- 120 a year: the two rear uprights of a plasma cleaner cabinet on casters. One design should serve left and right.
- Datum: the post's foot, which stands on a 10 mm steel pad. The roof's underside is 1350 mm above it.
- Rails of steel tube, 40 mm wide and 30 mm high, end on the post, flush with its outer and rear faces. Their middles are 15 and 1335 mm up on the front face, and 15, 603, 1097 and 1335 mm up on the inner face.
- Three rear panels of 2 mm sheet lie flat on the rear face and come off for service. Their 7 mm holes for M5 are 20 mm from the outer face, at 57, 307, 557, 647, 852, 1057, 1137 and 1297 mm.
- Load: the cabinet weighs 285 kg. On an uneven floor two diagonal posts may carry it all, 1400 N each.
- Dry workshop air.

The post must take 40 mm rails flush on two faces and hold panels that come off for service. A 40 x 40 x 2 mm box tube in S235 does both. It is sawn to 1350 mm and welded into the frame.

Strength does not decide the size: with a panel hole taken out, about 284 mm² remain, so 1400 N gives 5 MPa.

The panels need threads, but a 2 mm wall holds only two and a half turns of M5, and nobody can reach a nut inside the closed tube. So the rear face has eight holes for M5 rivet nuts, which are set from outside. Each hole is 7 mm, countersunk to 9 mm, so that the nut's head lies flush and the panel sits flat.

The holes run down the middle of the face, so the same post fits either side. They also let the air out while the frame is welded.

CAD program (CadQuery, mm):

```python
"""Rear post.

The origin is on the post's axis, 675 mm above its foot; z points up and y to the rear.
The screws' heights (..._SCREW_ZS) count from the floor, 98 mm below the foot.
"""

import cadquery as cq

HEIGHT = 1450
SKIN = 2
POST = 40
TUBE_WALL = 2
TUBE_R = 2.5
CASTER_H = 88
PAD_T = 10
FRAME_Z0, FRAME_Z1 = CASTER_H + PAD_T, HEIGHT - SKIN
FRAME_Z = (FRAME_Z0 + FRAME_Z1) / 2
RIVET_NUT_D = 7
RIVET_NUT_HEAD = 9
UTILITY_SCREW_ZS, COVER_SCREW_ZS, FAN_SCREW_ZS = (155, 405, 655), (745, 950, 1155), (1235, 1395)


def slab(a, b, radius, length):
    """A rectangle with round corners, extruded over z."""
    return cq.Workplane("XY").box(a, b, length).edges("|Z").fillet(radius)


def box_tube(a, b, length):
    bore = slab(a - 2 * TUBE_WALL, b - 2 * TUBE_WALL, TUBE_R - TUBE_WALL, length)
    return slab(a, b, TUBE_R, length).cut(bore)


post = (
    box_tube(POST, POST, FRAME_Z1 - FRAME_Z0)
    .copyWorkplane(cq.Workplane("ZX", origin=(0, POST / 2, 0)))
    .pushPoints([(z - FRAME_Z, 0) for z in UTILITY_SCREW_ZS + COVER_SCREW_ZS + FAN_SCREW_ZS])
    .cskHole(RIVET_NUT_D, RIVET_NUT_HEAD, 90, depth=POST / 2)
)

result = post
```
